Four of these hang in a centrifuge rotor, 12,000 a year. Each holds a one-litre bottle, 126 mm across and 140 mm high with a 16 mm bottom radius, 1.16 kg filled, or a tube insert of the same width. It must swing level by itself at speed and lift off by hand.

Datum: the line through its two pins, 135 mm from the spindle's axis. The pins point at each other from faces 176 mm apart. Each is 36 mm thick, 18.7 mm long, has a 5 mm root radius and tapers by 0.4°.

At 4,200 rpm the bottle's floor should run at 208 mm radius. The surrounding bowl has a radius of 238 mm, and its floor is 110 mm below the pins. The closed lid is 94 mm above them, and the bottle must clear it. Expect water, 70% ethanol and the autoclave at 121 °C.

Its own weight loads it as much as the bottle does, so it is 7075-T6, forged as a cup with two lugs, then machined and hard anodised.

The floor lies 73 mm below the pins, for 208 mm radius. The bore is 127 mm, the wall 4.5 mm. The bucket weighs about 1.36 kg, so with its bottle it pulls with 2.52 × 0.159 × 440² = 78 kN. The wall averages under 78,000 / 1,859 = 42 MPa, with more beside the lugs. The 9 mm floor carries about 3.8 MPa of liquid and own weight: 0.75 × 3.8 × 63.5² / 9² = 140 MPa.

Slots of 36.3 mm open downward with 15° flares, so the bucket drops on to its pins. The lugs measure 165 mm across and clear the pins' root radii. The slots bear about 114 MPa on average; their edges may peak near 300 MPa, so runs must be counted.

The 22 mm outer corner clears the bowl by 5 mm in mid-swing; a square one would hit it.

CAD program (CadQuery, mm):

```python
"""Bucket."""

import math
import cadquery as cq

TRUNNION_D = 36
BUCKET_BORE, BUCKET_WALL, BUCKET_RIM, BUCKET_DEPTH, BUCKET_BASE, BUCKET_CORNER = 127, 4.5, 42, 115, 9, 16  # wide 1000 mL centrifuge bottles, 126 x 140
COLLAR_D, COLLAR, BAND_D, FLANK = 165, (-24, 0, 32), 144, 42
SLOT_W, SLOT_FLOOR, SLOT_CORNER, SLOT_FLARE, SLOT_KNEE = TRUNNION_D + 0.3, 69, 3, 15, (-6, 12)  # the knee's height and radius


def tan(degrees):
    return math.tan(math.radians(degrees))


def outline(points):
    """A polygon; a third number rounds that corner."""
    corners = [p[:2] for p in points]
    sketch = cq.Sketch().polygon(corners + corners[:1])
    for x, y, radius in (p for p in points if len(p) > 2):
        sketch = sketch.reset().vertices(cq.selectors.NearestToPointSelector((x, y, 0))).fillet(radius)
    return sketch.reset()


BUCKET_R, BUCKET_FLOOR = BUCKET_BORE / 2 + BUCKET_WALL, BUCKET_RIM - BUCKET_DEPTH
BUCKET_FOOT = BUCKET_FLOOR - BUCKET_BASE
BUCKET_OUT = [(0, BUCKET_FOOT), (BUCKET_R, BUCKET_FOOT, 22), (BUCKET_R, COLLAR[0], 8), (COLLAR_D / 2, COLLAR[1]), (COLLAR_D / 2, COLLAR[2]), (BAND_D / 2 - 0.5, BUCKET_RIM)]
BUCKET_IN = [(BUCKET_BORE / 2 + 1, BUCKET_RIM), (BUCKET_BORE / 2, BUCKET_RIM - 1), (BUCKET_BORE / 2, BUCKET_FLOOR, BUCKET_CORNER), (0, BUCKET_FLOOR)]


def lozenge():
    """What stays of the bucket's collar: a band, and a lug at each pin."""
    x, y = BAND_D / 2 / math.cos(math.radians(FLANK)), BAND_D / 2 / math.sin(math.radians(FLANK))
    return [(x, 0, BAND_D / 2), (0, y), (-x, 0, BAND_D / 2), (0, -y)]


SLOT_MOUTH = (SLOT_W / 2 + 20 * tan(SLOT_FLARE), SLOT_KNEE[0] - 20)
SLOT_SEAT = (TRUNNION_D - SLOT_W) / 2

# The seat for a pin, with a flared mouth.
slot = (
    cq.Workplane("XZ", origin=(0, -SLOT_FLOOR, 0))
    .moveTo(*SLOT_MOUTH)
    .lineTo(SLOT_W / 2, SLOT_KNEE[0])
    .lineTo(SLOT_W / 2, SLOT_SEAT)
    .threePointArc((0, TRUNNION_D / 2), (-SLOT_W / 2, SLOT_SEAT))
    .lineTo(-SLOT_W / 2, SLOT_KNEE[0])
    .lineTo(-SLOT_MOUTH[0], SLOT_MOUTH[1])
    .close()
    .extrude(20)
    .edges("|Y").edges(">>Z[1]").fillet(SLOT_KNEE[1])
    .faces(">Y").edges("not <Z").fillet(SLOT_CORNER)
)

band = cq.Workplane("XY", origin=(0, 0, BUCKET_FOOT)).placeSketch(outline(lozenge())).extrude(2 * BUCKET_DEPTH)
bucket = (
    cq.Workplane("XZ")
    .placeSketch(outline(BUCKET_OUT + BUCKET_IN))
    .revolve(360, (0, 0, 0), (0, 1, 0))
    .intersect(band)
    .cut(slot)
    .cut(slot.rotate((0, 0, 0), (0, 0, 1), 180))
)

result = bucket
```
